Under an indexing table's housing runs a channel 30 mm wide and 148 long, with 8.5 mm corner radii, in which a lifting mechanism comes down to 4 mm above the underside. A round flange of 80 mm diameter and 4.5 thick closes the middle and is fitted last, in a recess as deep as itself; the two openings left at the ends need closing against dust, at 1,200 pieces a year. All round the channel, from 1.5 to 2.7 mm above the underside, the wall has a groove 1.5 mm deep.

The groove can carry the cover, so it needs no screws. A flat piece of 1 mm stainless 304 goes in through the flange's recess, slides outward into the groove, and is shut in when the flange follows.

The outline stays 0.3 mm inside the groove's floor: 32.4 mm wide with 9.7 mm corners, so it reaches 1.2 mm past the channel's edge. The inner end is an arc of 40.3 mm radius, 0.3 mm off the flange. Lengthwise the cover can shift 0.6 mm at most, half its overlap, so it can't drop out.

Its top lies at most 2.7 mm above the underside, which leaves 1.3 mm under the mechanism. Laser cutting needs no tool, and tumbling takes off the burr that would catch in the groove. The shape is symmetrical, so either face may lie down and one piece serves both ends.

CAD program (CadQuery, mm):

```python
"""Cover. Origin on the flange's axis, at the cover's lower face, 1.5 mm above the housing's underside."""

import cadquery as cq

CHANNEL_L = 148
CHANNEL_W = 30
CHANNEL_R = 8.5
GUIDE_DEPTH = 1.5
COVER_T = 1
COVER_PLAY = 0.3
FLANGE_D = 80

grow = GUIDE_DEPTH - COVER_PLAY

cover = (
    cq.Workplane("XY")
    .box(
        CHANNEL_W + 2 * grow,
        CHANNEL_L / 2 + grow,
        COVER_T,
        centered=(True, False, False),
    )
    .faces(">Y")
    .edges("|Z")
    .fillet(CHANNEL_R + grow)
    .cut(cq.Workplane("XY").circle(FLANGE_D / 2 + COVER_PLAY).extrude(COVER_T))
)

result = cover
```
